Shaft for a direct-drive drone motor, 600 a year. Heights are from the motor's mounting face.

It turns in two ball bearings with 4 mm bores, at 0 to 4 mm and 22 to 26 mm, and must push into both by hand force or a light press. A standard 0.6 mm thick E-clip for a 3.2 mm groove goes directly under the lower bearing. The mounting plate below is 4 mm thick, with a 10 mm hole there.

The rotor's aluminium cap lies between 28 and 32 mm and will be bored to suit your shaft; the shaft goes in from above. On the cap stands the propeller's adapter. It must be centred, and can have a recess up to 7 mm wide and 2.5 mm deep. Torque goes from cap to adapter by screws, not through the shaft.

Lift is 23 N and a spring washer under the cap adds 12 N, both pulling the shaft upward. Speed is up to 7,800 rpm.

Lift has to enter at the cap and leave at the clip, so the shaft has a stop at each end. At the top is a head, 6.5 mm across and 2 mm high. It ends the press stroke, takes the cap's lift on its underside and centres the adapter in its recess.

The journal is 4 mm. Just above 28 mm it steps up to a 4.5 mm seat for the cap. The cap's bore therefore slides freely along the journal and presses only over its own thickness.

The clip's groove is 0.7 mm wide, which gives a 0.6 mm clip 0.1 mm of play. The core there is 3.2 mm: 35 N over 8 mm² is 4.4 MPa. The shaft ends 2 mm below the mounting face, inside the plate's hole.

I turn it from 420 stainless steel, which can be hardened. Journal and seat are ground after hardening, because the bearing and press fits depend on them.

The model, in build123d:

```python
"""Motor shaft."""

from build123d import *

LEAD_IN = 0.3
MOTOR_H = 32
CAP_Z = 28
SHAFT_D, SHAFT_FROM, SHAFT_TO = 4, -2, 34
SHAFT_SEAT, SHAFT_SEAT_Z, SHAFT_HEAD = 4.5, CAP_Z + LEAD_IN, 6.5  # the head stops the press, takes the lift and centres the adapter
CLIP_D, CLIP_T, CLIP_GROOVE = 3.2, 0.6, 0.7  # DIN 6799


def half_section(points):
    """A turned piece's outline as (radius, height)."""
    with BuildSketch(Plane.XZ) as outline:
        Polygon(*points, align=None)
    return outline.sketch


journal, seat, head, groove = SHAFT_D / 2, SHAFT_SEAT / 2, SHAFT_HEAD / 2, CLIP_GROOVE - CLIP_T
with BuildPart() as shaft:
    revolve(half_section([(0, SHAFT_FROM), (journal - LEAD_IN, SHAFT_FROM), (journal, SHAFT_FROM + LEAD_IN), (journal, CAP_Z), (seat, SHAFT_SEAT_Z), (seat, MOTOR_H),
                          (head, MOTOR_H), (head, SHAFT_TO - LEAD_IN), (head - LEAD_IN, SHAFT_TO), (0, SHAFT_TO)]), Axis.Z)
    revolve(half_section([(CLIP_D / 2, -CLIP_T), (SHAFT_D, -CLIP_T), (SHAFT_D, groove), (CLIP_D / 2, groove)]), Axis.Z, mode=Mode.SUBTRACT)

result = shaft.part
```
